This is the frame of a 15 t hand screw jack: ram guide, gear case and carrying handle. The load itself reaches the ground through a base plug. Heights are from the ground, depths from the vertical screw axis.

- Plug: M112 x 2 thread at 14 to 24 high, flange 123.6 x 10 flush below, tower 100 across up to 42, M6 radial lock at 6.
- Gear: 105 across, at 56 to 90.
- Ram: 54.85 diameter, sliding.
- Ram key: 12.8 wide, from 156.5 to 216.5, back 31 deep, M12 stem at 195; side force 16 kN.
- Cover: 124 x 116.5, joint 67 deep, centred 104 high; M8 bolts at ±50 across, ±42 up. Its tongues reach ±54.45, are 24 tall and 5 deep, and slide 0.5 vertically.
- Pinion: 62 across, enters through the joint.
- M8 mesh bolt: upright, 86 deep, head seat at 25.
- Nameplate: two 2.5 rivets, 58 apart, left side.

It stands on a 200 mm tie, gets dropped, and the 20 kg jack is carried one-handed. 3,000 a year.

One shape has to join foot, gear room, guide and handle, and 3,000 a year pays for a pattern. I make it a cored sand casting in ductile iron, which survives drops. The mould parts through the screw axis and the handle, with 1° of draft.

The foot is 155 mm across, so it stands wholly on the tie. The round back wall is only 5 mm, since the lifting load bypasses it. The ram's bore is 55 mm, for 0.15 mm of play. Its guide hangs down into the gear room, which makes it 60 mm long, as long as the key. The neck's wall is 7.5 mm, thinner only behind the key, and a boss gives the key's nut a flat seat.

The cover's bolts go into blind holes tapped 16 mm deep, so they don't open the gear room. The tongue seats are 42 mm tall for 24 mm tongues, which leaves the cover free to slide. A slotted fork on the foot takes the mesh bolt. The handle's grip is 22 mm thick, with 26 mm of finger room behind it.

The model, in CadQuery:

```python
"""Housing."""

import math
import cadquery as cq

FOOT_R, BODY_R, NECK_R, BEAD_R, BEAD_ROUND = 77.5, 63.5, 35, 39, 7.5
SHOULDER_Z, NECK_Z, BEAD_Z, TOP_Z = 161, 175, 200, 217
SHAFT_Z, FACE, DRAFT = 104, 67, 1
BOX_W, BOX_H, BOX_R = 126.6, 117, 9
ROOM_R, ROOM_TOP, WINDOW, CORE_R, WALL = 58.5, 156, (106, 100, 38), (52, 24.5), 6
FOOT_ROOM, SLEEVE_R, GUIDE_Z = (66, 39), 35.5, 157  # the ram's guide runs on down into the gear room
BORE_D, KEY_Z, KEY_BOSS_D, KEY_BOSS = 55, 195, 32, 43
HANDLE_X, HANDLE_Z, HANDLE_BEND, HANDLE_R, GRIP_R = 100.5, (45.5, 143.5), 26, 8.75, 11
LUG_W, LUG_Z, LUG_REACH, LUG_SLOT, LUG_SEAT = 28, (25, 35, 42), 91, 9, 78
MESH_Y = 86
BOLT_X = 50
BOLT_Z = 42
BOLT_D = 8
BOLT_TAP = 16
BOLT_DRILL = 21
PLATE_Y = 35
RIVET_Z = 29
RIVET_D = 2.5
PLUG_D = 112
PLUG_H = 24
FLANGE_D, FLANGE_H, LOCK_Z, LOCK_D = 124, 10, 6, 6
KEY_W = 13
KEY_BACK = 31
STEM_D = 12
TONGUE_X = (47, 54.5)
TONGUE_H = 5
TONGUE_SEAT = (42, 8)
BOLTS = [(x, z) for z in (BOLT_Z, -BOLT_Z) for x in (-BOLT_X, BOLT_X)]
RIVETS = [(0, RIVET_Z), (0, -RIVET_Z)]


def tan(angle):
    return math.tan(math.radians(angle))


def outline(points):
    """A sketch through corners (x, y); a third number is the corner's radius."""
    corners = [p[:2] for p in points]
    sketch = cq.Sketch().polygon(corners + corners[:1])
    for x, y, radius in (p for p in points if len(p) == 3):
        sketch = sketch.reset().vertices(cq.selectors.NearestToPointSelector((x, y, 0))).fillet(radius)
    return sketch.reset()


def turned(points):
    """A round body from its half section: (r, z) about Z."""
    return cq.Workplane("XZ").placeSketch(outline(points)).revolve(360, (0, 0, 0), (0, 1, 0))


def housing_outside():
    body = turned([(0, 0), (FOOT_R, 0), (FOOT_R, 19, 16), (BODY_R, 43, 12), (BODY_R, SHOULDER_Z, 5), (NECK_R, NECK_Z, 7),
                   (NECK_R, BEAD_Z, 3), (BEAD_R, BEAD_Z + 4, 5), (BEAD_R, TOP_Z, BEAD_ROUND), (0, TOP_Z)])

    low, high = SHAFT_Z - BOX_H / 2, SHAFT_Z + BOX_H / 2
    sections = []
    for depth, sill, eaves, ridge in ((0, low - 2, SHOULDER_Z - 1, NECK_Z - 1), (FACE, low, high - 0.5, high)):  # gear box under a hipped roof
        half = BOX_W / 2 - depth * tan(DRAFT)
        section = outline([(-half, sill, BOX_R), (half, sill, BOX_R), (half, eaves, BOX_R), (28, ridge, 40), (-28, ridge, 40), (-half, eaves, BOX_R)])
        sections.append(section.moved(cq.Location((0, 0, depth))))
    body = body.union(cq.Workplane("XZ").placeSketch(*sections).loft(ruled=True))

    # key boss
    boss = cq.Solid.makeCone(KEY_BOSS_D / 2 + 1, KEY_BOSS_D / 2, KEY_BOSS - 20, cq.Vector(0, -20, KEY_Z), cq.Vector(0, -1, 0))
    body = body.union(cq.Workplane(obj=boss).faces("<Y").edges().fillet(2))

    low, tip, high = LUG_Z
    sections = []
    for depth, half, bottom, top in ((55, LUG_W / 2 + 2, low - 2.5, high), (LUG_REACH, LUG_W / 2, low - 1.5, tip)):  # lugs of the mesh bolt
        section = outline([(-half, bottom), (half, bottom), (half, top, 4), (-half, top, 4)])
        sections.append(section.moved(cq.Location((0, 0, depth))))
    body = body.union(cq.Workplane("XZ").placeSketch(*sections).loft(ruled=True))

    low, high = HANDLE_Z
    line = (  # handle, thicker in the grip
        cq.Workplane("XZ")
        .moveTo(-ROOM_R - 1, high)
        .lineTo(-HANDLE_X + HANDLE_BEND, high)
        .tangentArcPoint((-HANDLE_BEND, -HANDLE_BEND))
        .lineTo(-HANDLE_X, low + HANDLE_BEND)
        .tangentArcPoint((HANDLE_BEND, -HANDLE_BEND))
        .lineTo(-ROOM_R - 1, low)
        .wire()
        .val()
    )
    rings = []
    for t in (k / 28 for k in range(29)):
        plane = cq.Plane(origin=line.positionAt(t), xDir=cq.Vector(0, 1, 0), normal=line.tangentAt(t))
        radius = HANDLE_R + (GRIP_R - HANDLE_R) * math.sin(math.pi * t) ** 2 + 5 * abs(2 * t - 1) ** 12
        rings.append(cq.Workplane(plane).circle(radius).val())
    return body.union(cq.Workplane(obj=cq.Solid.makeLoft(rings)))


def housing_room():
    """The cored room for the gears, open to the foot, the neck and the cover."""
    foot, neck = CORE_R
    room = turned([(0, 0), (foot, 0), (foot, PLUG_H + 1), (FOOT_ROOM[0], PLUG_H + 1, 2), (ROOM_R, FOOT_ROOM[1], 10), (ROOM_R, ROOM_TOP, 6),
                   (SLEEVE_R + 1, ROOM_TOP + 10, 3), (SLEEVE_R, GUIDE_Z, 2), (neck, GUIDE_Z), (neck, TOP_Z), (0, TOP_Z)])
    width, height, radius = WINDOW
    window = cq.Workplane("XZ", origin=(0, 0, SHAFT_Z)).rect(width, height).extrude(FACE).edges("|Y").fillet(radius)
    hollow = (  # the corners are hollow behind the bolts
        cq.Workplane("XZ", origin=(0, -3, SHAFT_Z))
        .rect(BOX_W - 2 * WALL - 2, BOX_H - 2 * WALL)
        .extrude(FACE - BOLT_DRILL - 9)
        .edges("|Y")
        .fillet(6)
        .faces("<Y")
        .edges()
        .fillet(3)
    )
    return room.union(window).union(hollow)


housing = housing_outside().cut(housing_room())
housing = housing.cut(
    turned([(0, 0), (FLANGE_D / 2, 0), (FLANGE_D / 2, FLANGE_H), (PLUG_D / 2 + 0.5, FLANGE_H), (PLUG_D / 2, FLANGE_H + 0.5), (PLUG_D / 2, PLUG_H + 4), (0, PLUG_H + 4)])
)

top = cq.Workplane("XY", origin=(0, 0, ROOM_TOP))
housing = housing.cut(top.circle(BORE_D / 2).extrude(TOP_Z))
housing = housing.cut(top.center(0, -KEY_BACK / 2).rect(KEY_W, KEY_BACK).extrude(TOP_Z))  # seat of the ram key
housing = housing.cut(cq.Workplane("XZ", origin=(0, 0, KEY_Z)).circle(STEM_D / 2 + 0.25).extrude(FACE))

housing = housing.cut(cq.Workplane("XY", origin=(0, -LUG_SEAT - 10, LUG_Z[0])).rect(2 * LUG_W, 20).extrude(-5))
housing = housing.cut(cq.Workplane("XY", origin=(0, -MESH_Y + LUG_SLOT / 2 - 10, LUG_Z[0] - 1)).rect(LUG_SLOT, 20).extrude(20))

front = cq.Workplane("XZ", origin=(0, -FACE, SHAFT_Z))
housing = housing.cut(front.pushPoints(BOLTS).circle(BOLT_D / 2).extrude(-BOLT_TAP))
housing = housing.cut(front.pushPoints(BOLTS).circle(3.4).extrude(-BOLT_DRILL))

# seats of the cover's tongues
housing = housing.cut(
    front.rect(2 * TONGUE_X[1], TONGUE_SEAT[0]).extrude(-TONGUE_H - 0.5).edges("|Y").fillet(TONGUE_SEAT[1])
)

rivets = (
    cq.Workplane("YZ", origin=(0, -PLATE_Y, 0))
    .pushPoints(RIVETS)
    .circle(RIVET_D / 2)
    .extrude(WALL + 3, both=True)
    .rotate((0, 0, 0), (0, 0, 1), DRAFT)
    .translate((-BOX_W / 2, 0, SHAFT_Z))
)
housing = housing.cut(rivets)

housing = housing.cut(cq.Workplane("ZX", origin=(0, 0, LOCK_Z)).circle(LOCK_D / 2).extrude(FOOT_R + 1))  # base locking screw

result = housing
```
